The rod of a tilt cylinder leaves the barrel through this part, which guides it, keeps oil at 200 bar in and keeps mud out. All depths are from the barrel's mouth, which is 95 mm outside. The barrel has an 87 mm counterbore to 5.5 mm, an M86 x 2 thread from 6 to 32 mm, and an 82.55 mm bore from 41 mm on. The chromed rod is 38.1 mm. At full travel a steel ring, 42 to 54 mm across, strikes this part's inner face, which must lie at 56 mm, with 107 kN. Outside, the rod's end weld comes to within 11.5 mm of the mouth when the cylinder is closed. A workshop must be able to unscrew the part. Make 500 a year.

Ductile iron GJS-600-3 slides well on chrome, so the rod runs in the plain bore, 38.2 mm H8, on a film of oil. The ring's blow on 905 mm² is 118 MPa, which the iron bears.

Some 20 mm of thread engages and takes the 107 kN. The nose beyond it carries an O-ring and back-up ring at 44 to 49 mm, on the barrel's bore, so the thread stays out of the pressure. A second O-ring under the flange keeps water from the thread.

In the bore, a U-cup groove faces the oil and a wiper groove faces out. The flange is only 7 mm thick, to stay clear of the weld. Four 8 mm holes take a pin spanner. Nose, thread, bore and grooves are turned in one chucking, so that they run true to each other.

CAD program (FreeCAD, mm):

```python
"""Head."""

import FreeCAD as App
import Part
from FreeCAD import Vector

BORE = 82.55
ROD = 38.1
PLAY = 0.1
THREAD = 86
FLANGE_D, FLANGE_T = 97, 7
HEAD_L, HEAD_THREAD_TO, HEAD_BORE = 56, 28, ROD + PLAY
HEAD_OUT = [(-FLANGE_T, FLANGE_D - 2), (1 - FLANGE_T, FLANGE_D), (-0.5, FLANGE_D), (0, FLANGE_D - 1), (0, THREAD),
            (HEAD_THREAD_TO - 2, THREAD), (HEAD_THREAD_TO, BORE - PLAY), (HEAD_L - 2, BORE - PLAY), (HEAD_L, BORE - 1.5)]
HEAD_IN = [(-FLANGE_T, HEAD_BORE), (HEAD_L - 1, HEAD_BORE), (HEAD_L, HEAD_BORE + 2)]
FLANGE_GROOVE = (0, 4, THREAD, 83)
NOSE_GROOVE = (44, 5, BORE, 78.5)  # its O-ring passes under the crests of the barrel's thread
LIP_GROOVE = (-FLANGE_T, 2, ROD, 43.5)
WIPER_GROOVE = (2 - FLANGE_T, 5, ROD, 46.1)
CUP_GROOVE = (10, 7, ROD, 47.6)
SPANNER_D, SPANNER_DEPTH, SPANNER_PCD, SPANNER_HOLES = 8, 9, 66, 4

X_AXIS = Vector(1, 0, 0)

points = [Vector(x, d / 2, 0) for x, d in HEAD_IN + HEAD_OUT[::-1]]
profile = Part.Face(Part.makePolygon(points + points[:1]))
head = profile.revolve(Vector(0, 0, 0), X_AXIS, 360)

for x, width, mouth, floor in [FLANGE_GROOVE, NOSE_GROOVE, LIP_GROOVE, WIPER_GROOVE, CUP_GROOVE]:
    start = Vector(x, 0, 0)
    outer = Part.makeCylinder(max(mouth, floor) / 2, width, start, X_AXIS)
    inner = Part.makeCylinder(min(mouth, floor) / 2, width, start, X_AXIS)
    head = head.cut(outer.cut(inner))

# for a pin spanner
for i in range(SPANNER_HOLES):
    hole = Part.makeCylinder(SPANNER_D / 2, SPANNER_DEPTH, Vector(-FLANGE_T, SPANNER_PCD / 2, 0), X_AXIS)
    hole.rotate(Vector(0, 0, 0), X_AXIS, i * 360 / SPANNER_HOLES)
    head = head.cut(hole)

result = head.removeSplitter()
Part.show(result)
```
